- Sits either side of a transport wheel on a floor scrubber: one between wheel and steel bar, one under the bolt's head. Four a machine, 12,000 a year.
- Datum: the M8 bolt's axis and the bar's face.
- Wheel: 24 wide over the tyre, with a 608 bearing flush in each face; inner ring 8 bore, 12.5 outside. Only that ring may be touched.
- Bolt head: 14 across, so it would rub the bearing's seal.
- Room: bolt and lock nut leave 6.8 in all for the two spacers.
- The tyre must not touch the bar.
- Load: bolt clamping; 152 N of wheel load. Wet floors.

This is a plain ring, so I turn it from stainless tube, part it off and tumble off the burrs; no tool is needed, and it won't rust against the bearing.

The outside is 11 mm and the bore 8.4 mm, turned from 12 x 2 tube. The spacer can slip only 0.2 mm sideways on the M8 bolt, so its edge stays within 5.7 mm of the axis: it clamps the 12.5 mm inner ring and misses the seal. Plain 12 x 1.5 tube would only need parting off, but its 9 mm bore is loose on the bolt: the spacer could slip 0.5 mm, and its edge would then lie 6.5 mm from the axis, 0.25 mm past the inner ring and over the seal. The section is 40 mm², so each kilonewton of clamping costs only 25 MPa.

Two at 3 mm use 6 of the 6.8 mm that the bolt leaves. The tyre then runs 3 mm clear of the bar, and the bolt head stands 3 mm off the seal. One length serves both places, so they can't be mixed up.

The model, in build123d:

```python
"""Wheel spacer."""

import math
from build123d import *

STAND_OFF, SPACER = 3, (11, 1.3)  # outside and wall; the 8.4 bore keeps the edge on the bearing's inner ring
CUT = Mode.SUBTRACT


def tan(a):
    return math.tan(math.radians(a))


def spot(axis, u, v, h):
    """A point at h along the axis; (u, v) are (y, z), (x, z) or (x, y)."""
    return Vector({"x": (h, u, v), "y": (u, h, v), "z": (u, v, h)}[axis])


def bosses(points, d, a, b, draft=0, axis="z", mode=Mode.ADD):
    """Round bosses from a to b, d across at a; they narrow toward b by the draft."""
    planes = [Plane(spot(axis, p[0], p[1], a), z_dir=spot(axis, 0, 0, b - a)) for p in points]
    tip = d / 2 - abs(b - a) * tan(draft)
    add([Solid.make_cone(d / 2, tip, abs(b - a), p) if draft else Solid.make_cylinder(d / 2, abs(b - a), p) for p in planes], mode=mode)


def holes(points, d, a, b, draft=0, axis="z"):
    bosses(points, d, a, b, draft, axis, CUT)


def tube(d, wall, a, b):
    with BuildPart() as piece:
        bosses([(0, 0)], d, a, b)
        holes([(0, 0)], d - 2 * wall, a, b)
    return piece.part


result = tube(*SPACER, 0, STAND_OFF)
```
